This part closes the gap between a robot hand's palm and its thumb; we need 200 a year. Datum: wrist centre, x away from the thumb, y out of the palm, z toward the fingers.

The palm cover is 1.2 mm thick, with its front at y = 11. Its window runs from z = 69.5 to 111.5, outward from x = -13.4 and forward from y = -0.7. A rubber pad on the cover's front leaves the window's surround free outward of x = -11, from z = 66.8 to 113.7. The thumb swings from 30° past the palm's normal to 90° outward, about an axis along z through (-28.2, 11.3, 88.2), and bends from -15° to 75° about a second axis 12 mm further out. At rest it points 11° off the palm's normal and is bent 38°. A groove round it then lies 17.1 mm from the swing axis, 1.4 mm wide, with a floor of 18.8 x 21.7 mm. The fixed lug that carries the thumb is rounded to a radius of 4.1 mm about the swing axis, from z = 73.6 to 79.6, and the boot must clear it.

At the stops the wall must reach 32 mm at the sides and 44 mm on top. A spring of only 27 N mm opens the thumb, so take less than a third of it. It must come off without tools.

Reach and softness decide this part. It is a bellows of silicone, 20 Shore A, with a wall of 0.7 mm at the crests and roots and 0.54 to 0.6 mm in the flanks between them. Resistance at the open stop is estimated at 7.5 N mm, to be tested; a harder grade would hold the thumb back.

Seven folds are 2.7 mm deep at the sides and 4 mm on top. Opened out they give at least 7 x (2 x 2.7 + 1.35) = 47 mm and 7 x (2 x 4 + 1.35) = 65 mm, against 32 and 44 asked. The boot is moulded in the thumb's rest pose, so its folds are unstrained there.

It buttons into the window like a grommet. A 0.7 mm flange lies in front, and a lip reaches 1.5 mm behind the edges. The mouth's bead is 0.2 mm smaller all round than the groove's floor, so it grips by stretch.

It is pressed round a core, with two slides forming the folds, then stripped off.

The model, in FreeCAD:

```python
"""Thumb boot."""

import FreeCAD as App
import Part
from FreeCAD import Vector
import math

THUMB = ((-28.2, 11.3, 88.2), -19, 38, 8.5)
THUMB_SET = 30  # the middle of the thumb's swing, from the palm's normal: at its outer stop the thumb lies in the palm's plane
KNUCKLE_RISE = 12  # from the swing axis to the axis that the thumb bends about
THUMB_HALF_W = 10
BASE_BACK = -7.7
BASE_FRONT = 10
PALM_ROWS = [(-14, -30.8, 30.8, -18, 0.2, 15, 7, 7), (-2, -30.8, 30.8, -18, 0.2, 15, 7, 7), (10, -30.8, 30.8, -18, 0.2, 15, 7, 7), (22, -30.9, 30.9, -18, 0.2, 15, 7, 7),
             (33, -31.5, 31.7, -18, 0.2, 15.2, 7.3, 7.8), (44, -33.6, 34.3, -18.3, 0.6, 16.3, 8.2, 10), (54, -36.6, 37.2, -18.9, 1.2, 19, 9, 11.5), (65, -40, 39.9, -19.6, 1.4, 22.5, 9.5, 11),
             (77, -42.9, 42, -20.4, 1.2, 26, 9.5, 10), (90, -45, 43.4, -21.3, 0.6, 29, 9.5, 9.5), (105, -46.2, 44.1, -22.2, 0.1, 31, 9.5, 9.5), (120, -46.7, 43.9, -22.5, 0, 31, 9.5, 9),
             (138, -46.8, 43.4, -22.5, 0, 31, 9.5, 8.5), (158, -46.8, 43.2, -22.5, 0, 31, 9.5, 8.5)]
PALM_WIDEST, PALM_FRONT, PALM_WALL = -5, 11, 1.2
WINDOW_X, WINDOW_Y, WINDOW_Z, WINDOW_R = -13.4, -0.7, (69.5, 111.5), 2.5
FLANGE_X, FLANGE_Y, FLANGE_Z, FLANGE_T = -11.2, 4.2, (67, 113.5), 0.7
BOOT_TABS = [(73, 86), (95, 109)]
BOOT_LIP, BOOT_NECK = 1.5, 0.9  # the boot is buttoned into its window like a grommet: a lip lies behind all four edges, the flange and its tabs in front
FIRST_CREST, LAST_CREST, BOOT_FOLDS = (2.4, 13.9, -12.5, 24.4), (15.3, 13.7, -10.3, 22), 7
FOLD_DEEP, FOLD_FLAT, FOLD_GAP, BOOT_WALL, BOOT_CORNER = (2.7, 2, 4), 1.15, 0.2, 0.7, 6.5  # at the sides, below and on top; a crest's width, and a root's
BOOT_MOUND = (-9, -6.5, 13.2)  # y and z of its centre, and its radius: the flange rises to the folds, over the lug that carries the thumb
CUFF_AT, CUFF_W, CUFF_T, CUFF_CORNERS, CUFF_GROOVE, CUFF_STRETCH = 17.1, 1.4, 0.8, (1.5, 7.2), 0.6, 0.2  # the mouth's bead is stretched into a groove round the thumb's base link

X, Y, Z = Vector(1, 0, 0), Vector(0, 1, 0), Vector(0, 0, 1)


def outline(*corners):
    """A rectangle's wire; the third number rounds that corner."""
    points = [Vector(u, v, 0) for u, v, r in corners]
    bends = []
    for i, (u, v, r) in enumerate(corners):
        corner = points[i]
        back = (points[i - 1] - corner).normalize()
        ahead = (points[(i + 1) % len(points)] - corner).normalize()
        bends.append((corner + back * r, corner + (back + ahead) * (r * (1 - math.sqrt(0.5))), corner + ahead * r))
    edges = []
    for bend, following in zip(bends, bends[1:] + bends[:1]):
        edges.append(Part.Arc(*bend).toShape())
        edges.append(Part.LineSegment(bend[2], following[0]).toShape())
    return Part.Wire(edges)


def block(u0, u1, v0, v1, r):
    return outline((u0, v0, r), (u1, v0, r), (u1, v1, r), (u0, v1, r))


def along_x(wires, x0, x1):
    """Extrudes outlines in (y, z), and joins them."""
    place = App.Placement(Vector(x0, 0, 0), App.Rotation(Vector(1, 1, 1), 120))
    solids = [Part.Face(wire.transformed(place.toMatrix())).extrude(Vector(x1 - x0, 0, 0)) for wire in wires]
    if len(solids) == 1:
        return solids[0]
    return solids[0].multiFuse(solids[1:]).removeSplitter()


def cuff_section(shift, grown):
    """The thumb's base link as the boot's mouth cuts across it, in the frame that swings with the thumb: z is out from the swing axis. The groove leaves out the link's back, where a circuit board ends."""
    slant, out, side = math.radians(THUMB[2]), CUFF_AT + shift, THUMB_HALF_W + grown
    back, front = ((y + (out - KNUCKLE_RISE) * math.sin(slant)) / math.cos(slant) for y in (BASE_BACK - CUFF_GROOVE - grown, BASE_FRONT + grown))
    edge, crown = (r + grown for r in CUFF_CORNERS)
    section = outline((-side, back, edge), (side, back, edge), (side, front, crown), (-side, front, crown))
    place = BOOT_AT * App.Placement(Vector(0, 0, out), App.Rotation())
    return section.transformed(place.toMatrix())


def palm_section(z, left, right, back, scoop, ridge, left_corner, right_corner, inset):
    middle, half, depth = (left + right) / 2, (right - left) / 2 - inset, PALM_WIDEST - back - inset
    front = PALM_FRONT - inset
    ridge *= half / (half + inset)
    shoulder = (ridge + 3.5) / half
    top = (1 - shoulder**3) ** (1 / 3)
    # the back, from its middle out: the crown, the ridge's flank, the shoulder
    rim = [(ridge * f, depth * (1 - (ridge * f / half) ** 3) ** (1 / 3) - scoop * sink) for f, sink in ((0, 0), (0.4, 0), (0.7, 0), (0.88, 0), (1, 0.1))]
    rim += [(ridge + 1.75, depth * (1 - ((ridge + 1.75) / half) ** 3) ** (1 / 3) - 0.6 * scoop), (ridge + 3.5, depth * top - scoop)]
    for f, sink in ((0.95, 1), (0.85, 0.9), (0.68, 0.6), (0.45, 0.3), (0.22, 0.1), (0, 0)):
        rim.append((half * (1 - (top * f) ** 3) ** (1 / 3), depth * top * f - scoop * sink))
    rim = [(-x, y) for x, y in rim[:0:-1]] + rim
    steps = [0.0]
    for step in (3, 3, 3, 3, 2.5, 2, 1.75, 1.75, 2.6, 4, 6, 8, 8, 6, 4, 2.6, 1.75, 1.75, 2, 2.5, 3, 3, 3, 3):
        steps.append(steps[-1] + step)
    spline = Part.BSplineCurve()
    spline.interpolate(Points=[Vector(middle + x, PALM_WIDEST - y, z) for x, y in rim], Parameters=steps,
                       InitialTangent=Vector(0, -1, 0), FinalTangent=Vector(0, 1, 0))
    sides, ends = [], []
    for side, corner in ((-1, left_corner - 0.8 * inset), (1, right_corner - 0.8 * inset)):
        bend = ((0, PALM_WIDEST), (0, 0), (corner - 5 + 0.5 * inset, front - 2), (corner - 2.5, front), (corner, front))
        poles = [Vector(middle + side * (half - x), y, z) for x, y in bend]
        curve = Part.BezierCurve()
        curve.setPoles(poles)
        sides.append(curve.toShape())
        ends.append(poles[-1])
    return Part.Wire([spline.toShape(), sides[1], Part.LineSegment(ends[1], ends[0]).toShape(), sides[0]])


def palm_skin(inset=0):
    return Part.makeLoft([palm_section(*row, inset) for row in PALM_ROWS], True, False, False, 8)


def window_outline(grown=0):
    return block(WINDOW_Y - grown, 20, WINDOW_Z[0] - grown, WINDOW_Z[1] + grown, WINDOW_R + grown)


BOOT_AT = App.Placement(Vector(*THUMB[0]), App.Rotation(Z, THUMB_SET) * App.Rotation(X, -90) * App.Rotation(Z, 180) * App.Rotation(Y, THUMB[1]))


def fold_section(folds, shift, inset):
    """Whole numbers of folds are crests, and halves are roots."""
    out, half, low, high = (first + (last - first) * folds / (BOOT_FOLDS - 1) for first, last in zip(FIRST_CREST, LAST_CREST))
    side, below, top = (inset + deep * (folds % 1 > 0) for deep in FOLD_DEEP)
    section = block(side - half, half - side, low + below, high - top, BOOT_CORNER - side)
    place = BOOT_AT * App.Placement(Vector(0, 0, out + shift), App.Rotation())
    return section.transformed(place.toMatrix())


def bellows(inside=False):
    """Outside, the crests are wide and the roots narrow; inside it is the other way round."""
    inset, widths = BOOT_WALL * inside, (FOLD_GAP, FOLD_FLAT) if inside else (FOLD_FLAT, FOLD_GAP)
    sections = [fold_section(n / 2, way * widths[n % 2] / 2, inset) for n in range(-1, 2 * BOOT_FOLDS - 1) for way in (-1, 1)]
    sections[0] = fold_section(-0.5, -7 - inset, inset)  # the skirt runs on into the flange
    bead = -CUFF_GROOVE - CUFF_STRETCH
    mouth = [(-CUFF_W / 2 - 0.2, CUFF_T - BOOT_WALL), (0.1 - CUFF_W / 2, bead), (CUFF_W, bead)] if inside else [(0.4 - CUFF_W / 2, CUFF_T), (CUFF_W / 2, CUFF_T)]
    y, z, r = BOOT_MOUND
    folds = Part.makeLoft(sections + [cuff_section(*row) for row in mouth], True, True)
    mound = Part.makeSphere(r - inset)
    mound.Placement = BOOT_AT * App.Placement(Vector(0, y, z), App.Rotation(Y, 90))
    return folds.fuse(mound)


def flange_outline(edge, tab_edge, span, inset=0):
    """The flange, or the neck under it, seen from the thumb's side."""
    tabs = [block(tab_edge + inset, 10, low + inset, high - inset, 1.2 - inset) for low, high in BOOT_TABS]
    return [block(edge + inset, 40, span[0] + inset, span[1] - inset, WINDOW_R - inset)] + tabs


outside, wall = palm_skin(), palm_skin(PALM_WALL)
flange = along_x(flange_outline(FLANGE_Y, WINDOW_Y - BOOT_LIP, FLANGE_Z), -60, FLANGE_X).common(palm_skin(-FLANGE_T))
neck = along_x(flange_outline(FLANGE_Y, WINDOW_Y, WINDOW_Z), -60, WINDOW_X).common(outside)
lip = along_x([window_outline(BOOT_LIP)], -60, WINDOW_X + BOOT_LIP).common(wall)
room = along_x(flange_outline(FLANGE_Y, WINDOW_Y, WINDOW_Z, BOOT_NECK), -60, WINDOW_X - BOOT_NECK)
front_y = PALM_FRONT + FLANGE_T
front_room = Part.makeBox(60, 50 - front_y, WINDOW_Z[1] - WINDOW_Z[0], Vector(-60, front_y, WINDOW_Z[0]))

boot = flange.fuse(bellows()).cut(outside)
boot = boot.multiFuse([neck.cut(room), lip.cut(room)])
boot = boot.cut(palm_skin(PALM_WALL + FLANGE_T))
boot = boot.cut(bellows(True).common(room.fuse(front_room)))

result = boot.removeSplitter()
Part.show(result)
```
